Parts to be printed lie in a nest on this table. It slides left and right on a cross slide for fine adjustment.

Datum: middle of the cross slide's top; x right, y to the rear, z up.
- Cross slide: 208 x 94 mm, with a 60° tongue along x, 32 mm at its root, 8 mm high.
- A loose 5 x 90 mm brass gib on the rear flank, pressed by M5 x 25 screws at x ±32, z 4.5. A clamping lever, M5 x 45, from the front at x 0, z 4.5.
- End bracket on the right at x 116: M5 screws at y ±34, z 17.
- Stop screw M5 from below at x -120.25, y 35.
- Nests, at least 60 mm long, are held by M6 bolts anywhere along x.
- Load: 1,178 N down on the nest, within the cross slide's outline.
- Knobs behind, from y 59.
- Ink and thinner. 300 a year.

Nests of any length need fixings that slide, so the top has two T-slots for size 8 nuts, which take M6 bolts. They run the full length, 17 mm either side of the middle.

The plate is milled from 6061-T6 and anodised: 242 x 116 x 25 mm. Its depth keeps it 1 mm clear of the knobs behind. To the left it reaches past the cross slide, so the stop screw can hang beside that.

The thickness follows from what is cut into it. The slots are 12 mm deep and the dovetail groove 8.5 mm, which leaves 4.5 mm between. If a 60 mm nest presses only on the land between the slots, each web takes 589 N across 14.5 mm and sees about 21 MPa.

The groove is 5.5 mm wider at the rear for the gib. The long side holes are opened out to 5.5 mm at their outer ends, so the 25 mm screws reach the gib and the lever's stud reaches the tongue.

The part in CadQuery (millimetres):

```python
"""Table."""

from math import radians, tan
import cadquery as cq

PLAY, SPARE = 0.05, 0.5  # on a sliding face; over a face that doesn't bear
DOVE_H, DOVE_ANGLE = 8, 60  # all dovetail guides
GIB_W = 5
GIB_SEAT = 6
GIB_X, GIB_SCREW_L = (-32, 0, 32), 25  # only the outer two are drilled here, to take up the play; the clamping lever locks
END_T = 10
TABLE_NECK = 32
TABLE_HALF, TABLE_D, TABLE_H, TABLE_STOP, TABLE_SCREWS = 126, 116, 25, (-120.25, 35), [(-34, 17), (34, 17)]
SLOT_Y, SLOT, SLOT_HEAD, SLOT_LIP, SLOT_DEEP = 17, 8, 14.5, 5, 12  # T-slots for nuts to DIN 508, size 8
THREAD = {3: 0.5, 4: 0.7, 5: 0.8, 6: 1, 8: 1.25, 10: 1.5, 14: 2, 20: 2.5}
CLEAR = {3: 3.4, 4: 4.5, 5: 5.5, 6: 6.6, 8: 9, 10: 11, 14: 15}


def holes(face, points, d, depth):
    """Cutters for holes from a workplane whose normal points into the part."""
    return face.pushPoints(points).circle(d / 2).extrude(depth)


def tapped(face, points, m, depth):
    """Blind threads with the tap drill's run-on."""
    drill = round(m - THREAD[m] + 0.01, 1)
    return holes(face, points, m, depth).union(holes(face, points, drill, depth + 3 * THREAD[m]))


LOCK_Z = 4.5

span = (-TABLE_HALF, TABLE_HALF - END_T)
length = span[1] - span[0]
profile = cq.Workplane("YZ", origin=(span[0], 0, 0))
table = profile.center(0, TABLE_H / 2).rect(TABLE_D, TABLE_H).extrude(length)

# The dovetail groove, which is wider on the side of the gib
high = DOVE_H + SPARE
left, right = -TABLE_NECK / 2 - PLAY, TABLE_NECK / 2 + PLAY + GIB_W + SPARE
flare = high / tan(radians(DOVE_ANGLE))
groove = (
    cq.Workplane("YZ", origin=(span[0], 0, 0))
    .polyline([(left, 0), (right, 0), (right + flare, high), (left - flare, high)])
    .close()
    .extrude(length)
)
table = table.cut(groove)

# For the screws of the gib
wall = (TABLE_D - TABLE_NECK) / 2
back = cq.Workplane("XZ", origin=(0, TABLE_D / 2, 0))
gib_points = [(x, LOCK_Z) for x in GIB_X[::2]]
table = table.cut(holes(back, gib_points, 5, wall - GIB_W))
table = table.cut(holes(back, gib_points, CLEAR[5], wall - GIB_SEAT - GIB_SCREW_L))

for y in (-SLOT_Y, SLOT_Y):
    slot = (
        cq.Workplane("YZ", origin=(span[0], y, TABLE_H - SLOT_DEEP / 2))
        .rect(SLOT, SLOT_DEEP)
        .extrude(length)
    )
    head = (
        cq.Workplane("YZ", origin=(span[0], y, TABLE_H - (SLOT_DEEP + SLOT_LIP) / 2))
        .rect(SLOT_HEAD, SLOT_DEEP - SLOT_LIP)
        .extrude(length)
    )
    table = table.cut(slot).cut(head)

end = cq.Workplane("ZY", origin=(span[1], 0, 0))
table = table.cut(tapped(end, [(z, y) for y, z in TABLE_SCREWS], 5, 13))
table = table.cut(tapped(cq.Workplane("XY"), [TABLE_STOP], 5, 10))

front = cq.Workplane("ZX", origin=(0, -TABLE_D / 2, 0))
table = table.cut(holes(front, [(LOCK_Z, 0)], 5, TABLE_D / 2))
table = table.cut(holes(front, [(LOCK_Z, 0)], CLEAR[5], 25))

result = table
```
